Three hand screws lock a drum throne's height, legs and seat, and this is the grip that turns their M8 studs, 15,000 a year. Along the stud from its tip, the thread ends at 14 mm, a plain 7.2 mm neck runs to 27.5 mm and a knurled head 9.5 mm across ends at 33.5 mm; the deepest of the clamped parts has its outer face 11.8 mm from the tip. The lowest screw's axis is 47.5 mm above the floor; with the seat right down, the seat screw's axis is 46.7 mm above the height screw's. A player must be able to put 4 N m on it with finger and thumb, with sweaty hands, and the grip must never slip on the stud.

Finger and thumb need lever arm. Blades spanning 56 mm are pushed at about 23 mm from the axis, so 4 N m takes 4/(2 × 0.023) = 87 N from each. The span still swings well clear of the floor. It does not always clear the next grip: with the seat right down, the seat's grip and the height lock's need 2 × 28 = 56 mm between their axes and have 46.7 mm, so upright blades overlap by 9.3 mm when one stands over the other. Blades short enough to clear, 46 mm across, would take about 4/(2 × 0.018) = 111 N from each finger, so the span stays. The throne's instructions must instead tell the player to lay the height lock's grip level while turning the seat down, and to leave the seat's grip a quarter turn round from it before tightening.

The grip is zinc, die cast straight round the stud. The metal closes over the knurled head (drawn smooth in the program), which carries the torque, and behind the head's shoulder, which stops it from pulling off. A 14 mm hump covers the head, with 3 mm of metal over the middle of its end and 2.6 mm over the rim.

The blades are 5.5 mm thick and taper evenly from the hump's middle to 9 mm high at rounded tips, with 3 degrees of draft. Sharp long edges would hurt a thumb that pushes with 87 N, so these and the hump's edges are rounded to 1 mm. A 13 mm neck reaches down to 14.5 mm from the stud's tip. That leaves the thread bare and keeps 2.7 mm from the deepest clamped part.

CAD program (FreeCAD, mm):

```python
"""Wing."""

import math

import FreeCAD as App
import Part
from FreeCAD import Vector

STUD_D, STUD_OUT, STUD_L, STUD_WIRE, STUD_HEAD, STUD_HEAD_H = 8, 14.5, 33.5, 7.2, 9.5, 6  # the cast-in head
WING_SPAN, WING_FROM, WING_TO, WING_TIP, WING_T, WING_HUB, WING_NECK, WING_EDGE = 56, 22.5, 36.5, 9, 5.5, 14, 13, 1


def turned(*points):
    """The solid of revolution with this (radius, height) outline."""
    outline = [Vector(r, 0, z) for r, z in points]
    face = Part.Face(Part.makePolygon(outline + outline[:1]))
    return face.revolve(Vector(0, 0, 0), Vector(0, 0, 1), 360)


def make_stud():
    r, wire, head, neck = STUD_D / 2, STUD_WIRE / 2, STUD_HEAD / 2, STUD_L - STUD_HEAD_H
    return turned((0, 0), (r - 0.7, 0), (r, 0.7), (r, STUD_OUT - 0.5), (wire, STUD_OUT - 0.5), (wire, neck), (head - 0.5, neck), (head, neck + 0.5),
                  (head, STUD_L - 0.5), (head - 0.5, STUD_L), (0, STUD_L))


tip, hub, middle = WING_SPAN / 2, WING_HUB / 2, (WING_FROM + WING_TO) / 2

# a hump in the middle runs out into two blades; a quarter is drawn, rounded and mirrored
plan = [(0, 1), (0, -hub), (5, -hub), (11.5, -WING_T / 2), (tip, -WING_T / 2), (tip, 1)]
outline = [Vector(x, y, 0) for x, y in plan]
quarter = Part.Face(Part.makePolygon(outline + outline[:1])).extrude(Vector(0, 0, WING_TO + 1))
for corner, radius in ((11.5, 8), (5, 2)):
    edges = [e for e in quarter.Edges if abs(e.CenterOfMass.x - corner) < 0.01]
    quarter = quarter.makeFillet(radius, edges)

tall = WING_TO - WING_FROM - WING_TIP / 2  # the top and bottom slopes are carried on past the middle, to this half height


def front_section(depth):
    """The corners of the front outline, drawn in by 3 degrees of draft at this depth."""
    inset = depth * math.tan(math.radians(3))
    slope = (tall - WING_TIP / 2) / (2 * (tip - 0.1))
    x = tip - 0.1 - inset
    half = (tall + WING_TIP / 2) / 2 - inset * math.hypot(1, slope)
    low, high = half - slope * x, half + slope * x
    return [
        Vector(-x, -depth, middle - high), Vector(x, -depth, middle - low),
        Vector(x, -depth, middle + low), Vector(-x, -depth, middle + high),
    ]


back, face = front_section(0), front_section(hub + 1)
sides = [[back[i - 1], back[i], face[i], face[i - 1]] for i in range(4)]
front = Part.makeSolid(Part.makeShell([Part.Face(Part.makePolygon(p + p[:1])) for p in [back, face] + sides]))
quarter = quarter.common(front)

# the tip's upright corner, then the long edges that finger and thumb push on, with the hump's
edges = [e for e in quarter.Edges if e.CenterOfMass.x > tip - 0.5 and e.CenterOfMass.y < 0.1 - WING_T / 2]
quarter = quarter.makeFillet(1.5, edges)
edges = [
    e for e in quarter.Edges
    if e.CenterOfMass.x > 0.01 and e.CenterOfMass.y < -0.01 and abs(e.CenterOfMass.z - middle) > 1
]
quarter = quarter.makeFillet(WING_EDGE, edges)
half_wing = quarter.fuse(quarter.mirror(Vector(0, 0, 0), Vector(1, 0, 0))).removeSplitter()
wing = half_wing.fuse(half_wing.mirror(Vector(0, 0, 0), Vector(0, 1, 0))).removeSplitter()

neck = turned((0, STUD_OUT), (WING_NECK / 2 - 1, STUD_OUT + 0.3), (WING_NECK / 2, STUD_OUT + 1.2), (WING_NECK / 2, WING_FROM + 1), (0, WING_FROM + 1))

result = wing.fuse(neck).removeSplitter().cut(make_stud()).removeSplitter()
Part.show(result)
```
